We need a hand-turned closure for a sterile media bottle, 100,000 a year. Take the bottle's rim as zero, with the cap fully tight.

The neck is 47.5 mm across. Its right-hand, one-start thread is 52.5 mm over the crest, with 6 mm pitch, lower flank 7 degrees, upper 30, from 24 to 9 mm below zero. Stay clear of a step whose top is 37.5 mm below zero.

The cap carries a soft sealing ring, 4 mm thick when free, whose upper face must sit 3.3 mm above zero. The ring is 49 mm outside and 41 mm inside, with a foot 0.8 mm high at the top, 49.6 by 39.7 mm. It must stay in when the cap is off, without glue. It pushes up with up to 250 N.

Wet gloves turn the cap; the capping machine reaches 4.3 N m. Expect gamma rays, ethanol wipes and -40 °C.

A gamma-stabilised medical polypropylene suits the dose and the wipes, and injection moulding forms the thread on an unscrewing core. The cold is its weak spot: below about 0 °C it turns brittle, the more so after the dose, so a frozen bottle must be kept from drops and knocks, and its cap turned only after thawing.

For wet gloves, four lobes reach 38 mm from the axis, so 4.3 N m puts 57 N on each of two. Hollow from below, with 1.9 mm side walls, they avoid thick sections. Ribs and lobes also let the tool hold the cap while the core turns. Outside faces draft both ways from a parting line 16 mm above the lower edge.

The thread's bore is 52.9 mm, 0.2 mm clear of the neck's crest all round; only the lead-in of the thread is drawn. The skirt ends 33 mm below the rim, short of the step.

The seat is a groove of 49.4 by 40 mm, which pinches the ring's foot by 0.25 mm. A 0.6 mm bead below keeps the ring in, clears the neck by 0.35 mm, and strips off the core at 2.5% stretch.

The model, in build123d:

```python
"""Cap. Heights are from the skirt's lower edge, which puts the bottle's rim at 33.

Only HEIGHT (the rim), CAP_Z (the skirt's lower edge), THREAD_FOOT and THREAD_TOP are heights from the bottle's base.
"""

import math
from build123d import *

DRAFT = 1  # twice that on the crown
HEIGHT = 266
THREAD_D, PITCH, TURNS = 52.5, 6, 2.5
CREST_W, CREST_R, LOAD_FLANK, LEAD_FLANK = 0.9, 0.3, 7, 30
THREAD_FOOT = 242
THREAD_TOP = THREAD_FOOT + TURNS * PITCH
CAP_Z, CAP_H = 233, 40
SKIRT_D, PARTING, PARTING_STEP = 59.5, 16, 0.1
CROWN_D, CROWN_Z, CROWN_R = 54, 30.5, 5
LOBES, LOBE_TURN = 4, 20
LOBE_R, LOBE_W, LOBE_FLANK = 38, 13, 29
LOBE_TOP, LOBE_UNDER, LOBE_UNDER_SLOPE = 26.5, 18.5, 33
LOBE_BLEND, LOBE_CORNER_R, LOBE_EDGE_R, LOBE_ROOT_R = 10, 1.5, 1, 4
LOBE_WALL = 1.8
GUSSET_T, GUSSET_R, GUSSET_EDGE_R = 3, 12, 0.5
GUSSET_TOP, GUSSET_FOOT = (28, 37), (34, 29.7)  # radius, height
RIBS, LONG_RIBS, RIB_FOOT, RIB_TOP = 48, 5, 2.8, 26.8
RIB_R, RIB_END_R, RIB_SUNK = 1, 0.75, 0.4
GATE_WELL_D, GATE_WELL_H = 5, 0.4  # the well round the gate
ROOF, LOBE_ROOF, MOUTH_D, LEAD = 3, 2.5, 54, 0.6
CAP_THREAD_D = THREAD_D + 0.4
LEAD_IN_D, LEAD_IN_TURNS, LEAD_IN_Z = 51, 0.25, THREAD_FOOT - CAP_Z - 0.02
CAP_THREAD_FOOT, CAP_THREAD_TOP = THREAD_FOOT - CAP_Z - PITCH / 2, THREAD_TOP - CAP_Z + PITCH / 3
SEAT_D, SEAT_R = 49.4, 0.3
SPIGOT_D, SPIGOT_WALL, SPIGOT_H = 40, 1.5, 1.2  # backs the gasket's foot only, and ends above the rim
BEAD, BEAD_W, BEAD_LEAD = 0.6, 0.5, 1.2  # in the crown's bore: holds the gasket up, and passes the neck by 0.35
GASKET_T = 4
SQUEEZE = 0.7  # 170 N on the rim at 2.9 N m; 10% at 1.6 N m, 15% at 2.5, 25% at the rated 4.3
SEAT_Z = HEIGHT - CAP_Z + GASKET_T - SQUEEZE


def tan(degrees):
    return math.tan(math.radians(degrees))


def ridge(root, crest, turns):
    """A buttress ridge with round ends. Its loaded flank starts at z = 0, and faces down on a neck, up in a cap."""
    way = math.copysign(1, crest - root)
    foot, tip = ((r - THREAD_D / 2) * tan(LOAD_FLANK) for r in (root, crest))
    with BuildSketch(Plane.XZ) as tooth:
        Polygon((root, foot), (crest, tip), (crest, tip + way * CREST_W),
                (root, tip + way * CREST_W + (crest - root) * tan(LEAD_FLANK)), align=None)
        fillet(tooth.vertices().filter_by_position(Axis.X, crest - 0.1, crest + 0.1), CREST_R)
    section = tooth.sketch.face()
    quarter = Solid.sweep(section, Helix(PITCH, PITCH / 4, crest), is_frenet=True)
    start, end = (Solid.revolve(section, 90, Axis((root, 0, 0), (0, 0, z))) for z in (-way, way))
    *places, last = [Pos(Z=k * PITCH / 4) * Rot(Z=90 * k) for k in range(round(4 * turns) + 1)]
    return [start, *[place * quarter for place in places], last * end]


def skirt_r(z):
    """The lower skirt narrows from the parting line downward."""
    return SKIRT_D / 2 + (z - PARTING) * tan(DRAFT)


def lobe_top(r):
    return CROWN_Z + (LOBE_TOP - CROWN_Z) * (r - CROWN_D / 2) / (LOBE_R - CROWN_D / 2)


def lobe_under(r):
    return LOBE_UNDER - (LOBE_R - r) * tan(LOBE_UNDER_SLOPE)


def lobe_plan(inset=0):
    """A lobe's outline, from well inside the skirt to its tip."""
    root, tip = SKIRT_D / 3, LOBE_R - inset
    half = LOBE_W / 2 - inset * tan(45 - LOBE_FLANK / 2)
    end = math.sqrt(tip**2 - half**2)
    wide = half + (tip - root) * tan(LOBE_FLANK)
    with BuildSketch() as plan:
        with BuildLine():
            Polyline((end, half), (root, wide), (root, -wide), (end, -half))
            ThreePointArc((end, -half), (tip, 0), (end, half))
        make_face()
    return plan.sketch


def lobe_pocket():
    """The hollow of one lobe, open downward."""
    plan = lobe_plan(LOBE_WALL)
    foot, head = lobe_under(SKIRT_D / 2) - LOBE_ROOT_R, lobe_top(SKIRT_D / 2) - LOBE_ROOF
    with BuildPart() as pocket:
        with BuildSketch(Plane.XY.offset(foot)):
            add(plan)
        extrude(amount=CROWN_Z - foot, taper=DRAFT)
        with BuildSketch(Plane.XZ):
            Polygon((skirt_r(foot) + PARTING_STEP, foot), (LOBE_R, foot), (LOBE_R, LOBE_TOP - LOBE_ROOF),
                    (skirt_r(head) + PARTING_STEP, head), align=None)
        revolve(axis=Axis.Z, mode=Mode.INTERSECT)
    return pocket.part


def lobed_collar():
    """The upper skirt with its hollow lobes."""
    lobe, pocket = lobe_plan(), lobe_pocket()
    low, high, far = SKIRT_D / 2 - 0.5, CROWN_D / 2 - 1, LOBE_R + 2
    with BuildPart() as collar:
        with BuildSketch(Plane.XY.offset(PARTING)) as plan:
            Circle(SKIRT_D / 2 - PARTING_STEP)
            with PolarLocations(0, LOBES):
                add(lobe)
            fillet(plan.vertices().sort_by_distance((0, 0, 0))[:2 * LOBES], LOBE_BLEND)
            fillet(plan.vertices().sort_by_distance((0, 0, 0))[-2 * LOBES:], LOBE_CORNER_R)
        extrude(amount=PARTING, taper=DRAFT, both=True)
        with BuildSketch(Plane.XZ) as side:
            Polygon((0, PARTING / 2), (low, PARTING / 2), (low, lobe_under(low)), (far, lobe_under(far)),
                    (far, lobe_top(far)), (high, lobe_top(high)), (0, lobe_top(high)), align=None)
            fillet(side.vertices().sort_by_distance((low, lobe_under(low)))[0], LOBE_ROOT_R)
        revolve(axis=Axis.Z, mode=Mode.INTERSECT)
        fillet(collar.faces().sort_by(Axis.Z)[-2].outer_wire().edges(), LOBE_EDGE_R)
        under = collar.faces().filter_by(lambda f: f.bounding_box().max.Z < LOBE_UNDER + 0.1)
        fillet([e for e in under.edges() if sum(e in f.edges() for f in under) == 1], LOBE_EDGE_R)
        with PolarLocations(0, LOBES):
            add(pocket, mode=Mode.SUBTRACT)
    return collar.part


def gusset():
    """A concave web from the crown down onto a lobe."""
    root, toe = CROWN_D / 2 - 2, GUSSET_FOOT[0] + 0.2
    with BuildPart() as web:
        with BuildSketch(Plane.XZ):
            with BuildLine():
                RadiusArc(GUSSET_TOP, GUSSET_FOOT, -GUSSET_R)
                Polyline(GUSSET_FOOT, (toe, LOBE_TOP), (root, CROWN_Z - 1), (root, GUSSET_TOP[1] + 0.4), GUSSET_TOP)
            make_face()
        extrude(amount=GUSSET_T / 2, both=True)
        fillet(web.edges().filter_by(lambda e: e.center().X > root + 1 and e.center().Z > lobe_top(e.center().X) - 0.5), GUSSET_EDGE_R)
    return web.part


def rib(*stations):
    """A half-round grip rib with round ends, through (radius, height) stations above its foot."""
    with BuildPart() as bead:
        with BuildSketch(Plane.XZ) as side:
            Polygon((0, RIB_FOOT), (RIB_END_R, RIB_FOOT), *stations, (0, stations[-1][1]), align=None)
            fillet(side.vertices().filter_by(lambda v: v.X > 0.1 and abs(v.Y - PARTING) > 1), RIB_END_R - 0.1)
        revolve(axis=Axis.Z)
    return Pos(SKIRT_D / 2 - RIB_SUNK) * Rot(Z=180) * bead.part


collar, web = lobed_collar(), gusset()
long_rib = rib((RIB_R, PARTING), (RIB_END_R, RIB_TOP))
short_rib = rib((RIB_R, lobe_top(SKIRT_D / 2) - LOBE_ROOF + RIB_R))  # runs up into a lobe's hollow
each, lean = RIBS // LOBES, tan(2 * DRAFT)
crown = (CROWN_D / 2 - (CAP_H - CROWN_Z) * lean, CAP_H)
mouth, thread, bore, spigot = MOUTH_D / 2, CAP_THREAD_D / 2, SEAT_D / 2, SPIGOT_D / 2
tip, ceiling, catch = SEAT_Z - SPIGOT_H, CAP_H - ROOF, SEAT_Z - GASKET_T
well = (spigot - SPIGOT_WALL - (ceiling - tip) * lean, ceiling)
bead = [(bore, catch - BEAD - BEAD_W - BEAD_LEAD), (bore - BEAD, catch - BEAD - BEAD_W), (bore - BEAD, catch - BEAD), (bore, catch)]
seat = [(bore, SEAT_Z), (spigot, SEAT_Z), (spigot, tip), (spigot - SPIGOT_WALL, tip)]
lead_in = ridge(thread + CREST_R, LEAD_IN_D / 2, LEAD_IN_TURNS)
with BuildPart() as cap:
    with BuildSketch(Plane.XZ) as side:
        Polygon((0, 0), (skirt_r(0), 0), (SKIRT_D / 2, PARTING),
                (CROWN_D / 2 + (CROWN_Z - PARTING) * lean, PARTING), crown, (0, CAP_H), align=None)
        fillet(side.vertices().sort_by_distance(crown)[0], CROWN_R)
    revolve(axis=Axis.Z)
    add(collar)
    add([Rot(Z=k * 360 / RIBS) * (long_rib if abs(k % each - each / 2) < LONG_RIBS / 2 else short_rib) for k in range(RIBS)])
    with PolarLocations(0, LOBES):
        add(web)
    # Mouth, thread's plain bore, bead, gasket seat and spigot
    with BuildSketch(Plane.XZ) as room:
        Polygon((0, 0), (mouth + LEAD, 0), (mouth, LEAD), (mouth - CAP_THREAD_FOOT * tan(DRAFT), CAP_THREAD_FOOT - LEAD),
                (thread, CAP_THREAD_FOOT), (thread, CAP_THREAD_TOP), (bore + BEAD_LEAD * lean, CAP_THREAD_TOP + thread - bore),
                *bead, *seat, well, (0, ceiling), align=None)
        fillet(room.vertices().sort_by_distance(well)[0], SPIGOT_WALL)
        fillet([room.vertices().sort_by_distance(p)[0] for p in (*bead[1:], *seat)], SEAT_R)
    revolve(axis=Axis.Z, mode=Mode.SUBTRACT)
    with Locations(Pos(Z=LEAD_IN_Z) * Rot(Z=-LOBE_TURN)):
        add(lead_in)
    with Locations((0, 0, CAP_H)):
        Cone(GATE_WELL_D / 2 - 2 * GATE_WELL_H, GATE_WELL_D / 2 + 2 * GATE_WELL_H, 2 * GATE_WELL_H, mode=Mode.SUBTRACT)

result = cap.part
```
